Needed: 7.6 million core sheets a year for the rotor of a small eight-pole servo motor. They carry two rows of magnets and pass their torque to the shaft.

- The shaft seat measures 16.04 mm and has one keyway, 3 mm wide and 1 mm deep, that serves both rows.
- Each row is 19.5 mm long, closed by a separate end sheet, and must handle as one piece before it goes on the shaft.
- Eight arc magnets make a row. They sit on a 12.5 mm radius, each spans 40.4°, and their edges are 2.2 mm thick. They need locating round the rim while the glue cures.
- The second row must stand 7.5° from the first to cancel cogging, without a second sheet design.
- Peak torque is 3.8 N m and top speed 5,000 r/min.

At this number a progressive die is the only sensible route, and it can also join the sheets. Four half-sheared studs, 1.2 mm across and 0.2 mm high, lock each sheet into the next. They lie at 10.25 mm radius, midway between bore and rim.

The rotor turns with its magnets' field, so 0.5 mm M400-50A is thin enough.

The bore is 16 mm, a press fit on the seat. A tab 2.9 mm wide and 0.7 mm high runs in the keyway and fixes the angle.

The tab lies 3.75° off a magnet's centre. Turned over, the same pack puts its magnets 3.75° to the other side, which gives the 7.5° between rows.

Eight ribs, 0.8 mm wide, fit between the magnets with 0.1 mm to spare on each side. They are only 0.5 mm high against the magnets' 2.2 mm edges, so they locate the magnets but lead little flux from one to the next.

The part in build123d (millimetres):

```python
"""Rotor lamination."""

import math
from build123d import *

INTERLOCK = (1.2, 0.2)  # half-sheared studs that lock each sheet into the next: size, height
CORE_BORE = 16
CORE_TAB = (2.9, 0.7)
ROTOR_LOCKS = (20.5, 4)  # circle, number
POLES = 8
CORE_D = 25
ROTOR_SHEET = 0.5
SKEW = 7.5
MAGNET_RIB = (0.8, 0.5)  # wide, high
FOOT = (Align.CENTER, Align.CENTER, Align.MIN)


def polar(radius, degrees):
    return radius * math.cos(math.radians(degrees)), radius * math.sin(math.radians(degrees))


def ring(bore, outside):
    with BuildSketch() as sketch:
        Circle(outside / 2)
        Circle(bore / 2, mode=Mode.SUBTRACT)
    return sketch.sketch


def core_outline():
    """The tab lies half the skew off a pole, so that the second pack, turned over, stands the whole skew from the first."""
    with BuildSketch() as outline:
        add(ring(CORE_BORE, CORE_D))
        with PolarLocations(CORE_D / 2, POLES, 180 / POLES + SKEW / 2):
            RectangleRounded(2 * MAGNET_RIB[1], MAGNET_RIB[0], 0.25)
        with Locations((CORE_BORE / 2, 0)):
            RectangleRounded(2 * CORE_TAB[1], CORE_TAB[0], 0.25)
    return outline.sketch


CORE_LOCKS = [polar(ROTOR_LOCKS[0] / 2, SKEW / 2 + k * 360 / ROTOR_LOCKS[1]) for k in range(ROTOR_LOCKS[1])]
outline = core_outline()
sheet = ROTOR_SHEET
locks = CORE_LOCKS
last = False

size, high = INTERLOCK
with BuildPart() as punched:
    extrude(outline, sheet)
    with Locations(locks):
        Cylinder(size / 2, sheet if last else high, align=FOOT, mode=Mode.SUBTRACT)
        if not last:
            with Locations((0, 0, sheet)):
                Cylinder(size / 2, high, align=FOOT)

result = punched.part
```
